Every strut of a precision platform has a universal joint at each end, and this block is its middle: it carries two 5 mm pins, square to each other, whose axes may lie up to 10 mm apart. Each pin runs in two needle cages, 5 × 8 × 8 mm, with the block itself as outer race. Each pin's fork has a slot 19 mm wide, with its floor as near as 8.5 mm from the pin, and swings at least 33° there. A bronze washer 10.15 mm across and 1.2 mm thick takes the thrust at each end of a bore; behind one of them sits a 10 mm disc spring, 0.35 mm high when pressed. The strut's load is up to 340 N, and play shows directly as position error. We need 1,800 a year.

Needles run straight on the block, so it has to be hard: 100Cr6, milled soft, hardened to 60 HRC, then ground in the bores. Both pins stay whole if they pass each other, so I set their axes 9.5 mm apart. With 8 mm bores that leaves 1.5 mm of steel between them.

The body is 18 mm wide, half a millimetre clear of the slot on each side. Recesses of 10.2 mm hold the washers, 0.7 mm deep at one end and 1.05 mm at the other, where the spring goes too. Between them 16.25 mm remains for two 8 mm cages.

A square end would strike a floor 8.5 mm away after about 14° of swing. I round each end to 6.5 mm about its pin and let the flanks widen to full width 4 mm on the other side of the axis. That keeps 2.5 mm of wall round the race, and the end passes the floor at any angle the joint needs.

The part in OpenSCAD (millimetres):

```openscad
// Joint block.

$fn = 96;

EDGE = 0.3;
PIN_D = 5;
PIN_OFFSET = 9.5;
BLOCK_W = 18;
BLOCK_R = 6.5;
BLOCK_SHOULDER = 4;
NEEDLE_D = 1.5;
RACE_D = PIN_D + 2 * NEEDLE_D;  // race and pin are gauged, and the needles' grade is picked to leave 0 to 0.002 of play
WASHER_T = 1.2;
WASHER_SEAT_D = 10.2;
DISC_FITTED = 0.35;
SLOT_W = 19;
RACE_FROM = WASHER_T - SLOT_W / 2;
RACE_TO = -RACE_FROM - DISC_FITTED;

// The block's rounded end, seen along that end's pin; its flanks run from the shoulders tangent to the round.
module block_end() {
    hull() {
        circle(r = BLOCK_R);
        translate([-BLOCK_W / 2, BLOCK_SHOULDER])
            square([BLOCK_W, 20 - BLOCK_SHOULDER]);
    }
}

// A block's bore, with a recess for a washer at each end; the deeper one takes the disc spring too.
module race() {
    rotate_extrude()
        polygon([
            [0, -SLOT_W / 2],
            [WASHER_SEAT_D / 2, -SLOT_W / 2],
            [WASHER_SEAT_D / 2, RACE_FROM],
            [RACE_D / 2 + EDGE, RACE_FROM],
            [RACE_D / 2, RACE_FROM + EDGE],
            [RACE_D / 2, RACE_TO - EDGE],
            [RACE_D / 2 + EDGE, RACE_TO],
            [WASHER_SEAT_D / 2, RACE_TO],
            [WASHER_SEAT_D / 2, SLOT_W / 2],
            [0, SLOT_W / 2]
        ]);
}

module block() {
    difference() {
        intersection() {
            rotate([90, 0, 90])
                linear_extrude(BLOCK_W, center = true)
                    block_end();
            translate([0, 0, PIN_OFFSET])
                rotate([-90, 0, 0])
                    linear_extrude(BLOCK_W, center = true)
                        block_end();
        }
        rotate([0, 90, 0])
            race();
        translate([0, 0, PIN_OFFSET])
            rotate([-90, 0, 0])
                race();
    }
}

block();
```
